The upper deck of a small quadcopter's hub ties four arm roots together and carries the flight electronics. Datum: hub centre, x forward, y left.

- Arms point at ±45° and ±135°. Each root is 30 mm wide, with M2.5 threads 46 and 64 mm out, 10.5 mm either side of the arm's line.
- At peak thrust each arm pushes inward with about 90 N in the plate's plane.
- Four rubber dampers at (±21, ±18) snap into 7 mm holes in a 1.6 mm wall.
- A mast with a 20 mm round foot stands at (-12, 33), held by M2.5 screws 7 mm fore and aft of its axis.
- A radio's 42 x 22 mm fastener lies at (0, -39).
- Receiver, buzzer and button need the area from x = -53 to -79, y = ±18.
- Screw heads at (±63, ±24) and (±63, ±36) on the deck below stay open from above.
- Signal leads rise through the centre.
- 300 a year.

The dampers ask for a 1.6 mm wall, and everything else is a flat pattern of holes. I rout the plate from bare glass-epoxy sheet, which needs no tool and does not conduct under the electronics.

Four fingers follow the arm roots, 30 mm wide and 69 mm out, so 5 mm of plate lies beyond the outer screw centres. Across two 2.7 mm holes a finger keeps 24.6 x 1.6 = 39 mm², and 90 N gives 2.3 MPa.

Between the fingers the edge curves in to 41 mm from the centre. That saves weight and bares the screws at x = 63. Where something must sit, the plate grows out again: a 40 mm wide tail to x = -80, which passes between the rear screw heads, a 64 mm long shelf for the radio, and a 21 mm round seat for the mast. A 24 mm window in the middle passes the leads. Outline corners get 1.5 mm radii.

The model, in build123d:

```python
"""Top plate."""

from math import cos, radians, sin
from build123d import *

PLATE_T = 1.6
SCREW_HOLE = 2.7
FINGER_R, FINGER_ROOT, WAIST = 69, 48, 41
TAIL_X, TAIL_W = -80, 40  # shelf for receiver, buzzer and button, between the rear screw heads of the deck below
ROOF_WINDOW_D = 24
ARM_ANGLES = (-45, 135, 45, -135)  # rotors 1 to 4: front right, rear left, front left, rear right
ROOT_HALF = 15
ROOT_SCREWS_X = (46, 64)
ROOT_SCREW_Y = 10.5
ROOT_SCREWS = [(x, y) for x in ROOT_SCREWS_X for y in (-ROOT_SCREW_Y, ROOT_SCREW_Y)]
DAMPER_NECK = 7
BLUE_DAMPERS = [(x, y) for x in (-21, 21) for y in (-18, 18)]
RADIO_PAD = (42, 22)
RADIO_PAD_AT = (0, -39)
SHELF_L = 64
MAST_AT = (-12, 33)
FOOT_D = 20
FOOT_SCREW_X = 7


def corners_of(sketch):
    """The vertices at which the outline really turns."""
    def turns(vertex):
        ways = [e.tangent_at(end) for e in sketch.edges() for end in (0, 1) if (e.position_at(end) - Vector(vertex)).length < 0.001]
        return abs(ways[0].dot(ways[1])) < 0.99
    return [v for v in sketch.vertices() if turns(v)]


def mirrored(points):
    """Half an outline and its mirror image in y."""
    return [*points, *[(x, -y) for x, y in reversed(points)]]


def around(points):
    """Points of one arm's frame, at all four arms."""
    return [(x * cos(radians(a)) - y * sin(radians(a)), x * sin(radians(a)) + y * cos(radians(a))) for a in ARM_ANGLES for x, y in points]


MAST_SCREWS = [(MAST_AT[0] + x, MAST_AT[1]) for x in (-FOOT_SCREW_X, FOOT_SCREW_X)]

with BuildPart() as plate:
    with BuildSketch() as sketch:
        with BuildLine():
            finger = around(mirrored([(FINGER_ROOT, -ROOT_HALF), (FINGER_R, -ROOT_HALF)]))
            for index, following in ((0, 2), (2, 1), (1, 3), (3, 0)):
                between = radians(ARM_ANGLES[index] + 45)
                Polyline(*finger[4 * index:4 * index + 4])
                ThreePointArc(finger[4 * index + 3], (WAIST * cos(between), WAIST * sin(between)), finger[4 * following])
        make_face()
        with Locations((TAIL_X / 2, 0)):
            Rectangle(-TAIL_X, TAIL_W)
        with Locations(MAST_AT):
            Circle(FOOT_D / 2 + 0.5)  # seat of the mast
        with Locations(RADIO_PAD_AT):
            Rectangle(SHELF_L, RADIO_PAD[1] + 1)
        fillet(corners_of(sketch), 1.5)
        Circle(ROOF_WINDOW_D / 2, mode=Mode.SUBTRACT)
        with Locations(*BLUE_DAMPERS):
            Circle(DAMPER_NECK / 2, mode=Mode.SUBTRACT)
        with Locations(*around(ROOT_SCREWS), *MAST_SCREWS):
            Circle(SCREW_HOLE / 2, mode=Mode.SUBTRACT)
    extrude(amount=PLATE_T)

result = plate.part
```
